A folding drone arm is locked straight by hand. When straight, the hinge's two halves form a split barrel round a 40 mm tube; this part must squeeze them together and hold them. x runs outward from the pivot's station.

- Fixed flange ends at x = 8
- Barrel: 46 mm diameter from x = 21 to 38; behind that its radius grows by 0.1 mm per mm, back to x = 11; ahead it shrinks at the same rate, to x = 54
- One half carries four turns of trapezoidal thread, 49 mm over the crests, pitch 5 mm, between about x = 10 and 31
- Beyond x = 54 only the 40 mm tube, along which the part slides away
- Joint load: 54 N·m of bending at x = 0, shared with the pivot
- Gloved hands, about 3 N·m; grit, rain, sun
- 16,000 needed yearly

Squeezing a split barrel without play calls for contact at both ends, so the sleeve has two internal cones with the barrel's own slope. Screwing it home seats both. If the pivot gave no help, the cones, about 30 mm apart, would react 54 / 0.030 = 1.8 kN, which is why I take PA6-GF30.

The sleeve runs from x = 11 to 76. It stays 3 mm off the flange, so the cones stop it and not its end face. The nose, bored 40.5 mm, guides it along the tube.

Body, cones and 36 grip ribs are moulded with a plain core. The thread is then cut on a lathe, which spares an unscrewing core. It runs out into a relief at x = 32 to 36 with a chamfer, so no thin fin is left. The groove has 0.2 mm of play for grit, and a 1 mm chamfer at the mouth helps the thread start. About 2 mm of wall remains outside the groove there, backed by the ribs.

CAD program (build123d, mm):

```python
"""Lock sleeve."""

import functools
from math import radians, tan
from build123d import *

DRAFT, RIB_DRAFT = 1, 0.6
SHELL_D = 46
SHELL_END = 54
REAR_CONE_X, CONE_X, CONE_SLOPE = 21, 38, 0.1  # the two tapers that the sleeve closes on, behind and ahead of these
THREAD_D, THREAD_PITCH, THREAD_TIP, THREAD_X, THREAD_TURNS, THREAD_PLAY = 49, 5, 1.7, 12, 4, 0.2  # Tr 49 x 5
SLEEVE_X, SLEEVE_D, SLEEVE_NOSE_D, SLEEVE_NOSE_BORE = (11, 76), 53.5, 47, 40.5
SLEEVE_TAPER = (44, 64)
SLEEVE_RELIEF = (32, 36)
SLEEVE_RIBS = 36
SLEEVE_LEAD = 1  # chamfer in the mouth, down to the thread's root


def outline(points, radius=0, plane=Plane.XY):
    with BuildSketch(plane) as sketch:
        Polygon(*points, align=None)
        if radius:
            fillet(sketch.vertices(), radius)
    return sketch.sketch


def taper(height, angle=DRAFT):
    return abs(height) * tan(radians(angle))


def thread_turn(grow):
    """One turn of the lock thread about X, from the -y side round over +y; grow widens it into the sleeve's groove."""
    root, crest = SHELL_D / 2 - 0.5, THREAD_D / 2 + grow
    tip = THREAD_TIP / 2 + grow * 0.75
    foot = tip + taper(crest - root, 15)
    start = Plane((0, 0, 0), (0, -1, 0), (1, 0, 0))
    section = outline([(root, -foot), (crest, -tip), (crest, tip), (root, foot)], plane=Plane.XZ)
    return start * Solid.sweep(section.face(), Edge.make_helix(THREAD_PITCH, THREAD_PITCH, SHELL_D / 2), is_frenet=True)


def rear_cone(x):
    """The barrel's radius behind REAR_CONE_X."""
    return SHELL_D / 2 + (REAR_CONE_X - x) * CONE_SLOPE


SLEEVE_BORE, SLEEVE_RELIEF_D = SHELL_D + 2 * THREAD_PLAY, THREAD_D + 3 * THREAD_PLAY
SLEEVE_CONE = (CONE_X - THREAD_PLAY / CONE_SLOPE, SHELL_END + 3.5)


@functools.cache
def sleeve_moulding():
    """The ribbed sleeve with its two cones, before the thread is cut."""
    x0, x1 = SLEEVE_X
    bore, cone_end, nose = SLEEVE_BORE / 2, SHELL_D / 2 - (SLEEVE_CONE[1] - CONE_X) * CONE_SLOPE, SLEEVE_NOSE_BORE / 2
    outside = [(x0, SLEEVE_D / 2), (SLEEVE_TAPER[0], SLEEVE_D / 2 - 0.4), (SLEEVE_TAPER[1], SLEEVE_NOSE_D / 2 + 0.15), (x1 - 1, SLEEVE_NOSE_D / 2), (x1, SLEEVE_NOSE_D / 2 - 1)]
    inside = [(x1, nose), (SLEEVE_CONE[1] + 1, nose + 0.2), (SLEEVE_CONE[1], cone_end), (SLEEVE_CONE[0], bore), (REAR_CONE_X - 4, rear_cone(REAR_CONE_X - 4)),
              (x0 + SLEEVE_LEAD, rear_cone(x0 + SLEEVE_LEAD)), (x0, rear_cone(x0) + SLEEVE_LEAD)]
    with BuildPart() as sleeve:
        revolve(outline(outside + inside), Axis.X)
        with BuildSketch(Plane.YZ.offset(x0)):
            with PolarLocations(SLEEVE_D / 2 - 0.4, SLEEVE_RIBS):
                Rectangle(2.8, 2.6)
        extrude(amount=SLEEVE_TAPER[0] - x0, taper=RIB_DRAFT)
    return sleeve.part


@functools.cache
def make_lock_sleeve():
    with BuildPart() as sleeve:
        add(sleeve_moulding())
        # The thread is cut into a relief, where a mould would have an unscrewing core
        (low, high), r = SLEEVE_RELIEF, SLEEVE_RELIEF_D / 2
        revolve(outline([(low - 3, 0), (low - 3, r - 3), (low, r), (high, r), (high, 0)]), Axis.X, mode=Mode.SUBTRACT)  # chamfered, so that the thread ends without a fin
        groove = thread_turn(THREAD_PLAY)
        for k in range(-1, THREAD_TURNS + 1):
            add(split(Pos(THREAD_X - THREAD_PITCH / 2 + k * THREAD_PITCH + 1, 0) * groove, Plane.YZ.offset(SLEEVE_RELIEF[0] + 2), Keep.BOTTOM, mode=Mode.PRIVATE), mode=Mode.SUBTRACT)
    return sleeve.part


result = make_lock_sleeve()
```
